The first pinion in an exoskeleton's joint drive takes the motor's torque to three planets. Heights are from the planets' lower face.

Planets: 25 teeth, module 0.9, 9 mm wide, centres on a radius of 18.9 mm. The rotor's disc drives the pinion through a hole of any profile between 11 and 21 mm. Below, a pair of small bearings with a 5 mm bore, 8 mm wide together, runs from -8.5 to -0.5 and pilots it in the next stage.

On top sits an aluminium magnet holder with a stem 6 mm across and 2.5 mm long. Its seating face must lie 7 mm below an encoder board at 26.5 mm.

The motor peaks at 12 Nm and turns at about 2,000 rpm. The gear is greased for life. Twenty pieces a year.

The centre distance settles the teeth: 2 x 18.9 / 0.9 - 25 = 17. Rather than cut a separate spline, the same teeth run on to the top at 19.5 mm. There they sit pressed in a matching hole in the rotor's disc over 8.5 mm. One hobbing pass makes both.

At 12 Nm each of three planets takes 523 N. On 9 mm of face that bends the tooth at about 215 MPa, which suits 16MnCr5 with a 0.35 mm case at 60 HRC. The teeth aren't ground after hardening, so each is hobbed 0.05 mm thin to leave room for distortion.

The pilot is ground to 5.006 mm, so the bearings can be pressed on, and a small cone leads from it to the teeth. A bore of 6.05 x 3 mm in the top takes the magnet holder's stem with adhesive.

CAD program (FreeCAD, mm):

```python
"""Fast sun. The planets' lower face, from which the brief counts heights, lies at z = 33 (FAST_Z)."""

import math
import FreeCAD as App
import Part
from FreeCAD import Vector

LEAD_IN = 0.5
BOND = 0.05
RACE_FIT = 0.006
MODULE = 0.9
SUN_N = 17
BACKLASH = 0.05  # off each tooth, so 0.1 a mesh: suns and planets are hardened after hobbing and are not ground
FAST_Z = 33
COVER_TOP = 59.5
MAGNET_D, MAGNET_H, MAGNET_LIFT, MAGNET_STEM, MAGNET_GAP = 6, 2.5, 2, 2.5, 2.5  # a holder lifts it off the steel; 45 to 55 mT reach the sensor
SHAFT_TO_BOARD = MAGNET_LIFT + MAGNET_H + MAGNET_GAP
FAST_SUN_TOP = COVER_TOP - SHAFT_TO_BOARD


def polar(r, degrees):
    return Vector(r * math.cos(math.radians(degrees)), r * math.sin(math.radians(degrees)), 0)


def teeth(n, tip, root, thinner):
    """An involute outline of 20 degrees with a tooth on +x; tip and root are diameters."""
    pitch_r = MODULE * n / 2
    base_r = pitch_r * math.cos(math.radians(20))
    involute = lambda r: math.sqrt(max((r / base_r) ** 2 - 1, 0)) - math.acos(min(base_r / r, 1))
    half = lambda r: math.degrees((math.pi * MODULE / 2 - thinner) / 2 / pitch_r + involute(pitch_r) - involute(r))
    low = max(root / 2, base_r)
    flank = [low, (2 * low + tip / 2) / 3 + 0.15, tip / 2]
    edges = []
    for k in range(n):
        at = 360 * k / n
        if low > root / 2:
            edges.append(Part.LineSegment(polar(root / 2, at - half(low)), polar(low, at - half(low))).toShape())
        edges.append(Part.Arc(*(polar(r, at - half(r)) for r in flank)).toShape())
        edges.append(Part.Arc(*(polar(tip / 2, at + hand * half(tip / 2)) for hand in (-1, 0, 1))).toShape())
        edges.append(Part.Arc(*(polar(r, at + half(r)) for r in reversed(flank))).toShape())
        if low > root / 2:
            edges.append(Part.LineSegment(polar(low, at + half(low)), polar(root / 2, at + half(low))).toShape())
        edges.append(Part.Arc(*(polar(root / 2, at + a) for a in (half(low), 180 / n, 360 / n - half(low)))).toShape())
    return Part.Face(Part.Wire(edges))


def gear(n):
    return teeth(n, MODULE * (n + 2), MODULE * (n - 2.5), BACKLASH)


def magnet_seat(z):
    """In a shaft's end, for the stem of the magnet's holder."""
    depth = MAGNET_STEM + 0.5
    return Part.makeCylinder((MAGNET_D + BOND) / 2, depth, Vector(0, 0, z - depth))


sun = gear(SUN_N).extrude(Vector(0, 0, FAST_SUN_TOP - FAST_Z))
sun.translate(Vector(0, 0, FAST_Z))

shaft_r = (5 + RACE_FIT) / 2
shaft_end = FAST_Z - 8.5
lead_in = Part.makeCone(shaft_r - LEAD_IN, shaft_r, LEAD_IN, Vector(0, 0, shaft_end))
shaft = Part.makeCylinder(shaft_r, 8 - LEAD_IN, Vector(0, 0, shaft_end + LEAD_IN))
neck = Part.makeCone(shaft_r, 6.2 / 2, 0.5, Vector(0, 0, FAST_Z - 0.5))

sun = sun.multiFuse([neck, shaft, lead_in]).removeSplitter()
sun = sun.cut(magnet_seat(FAST_SUN_TOP))

result = sun
Part.show(result)
```
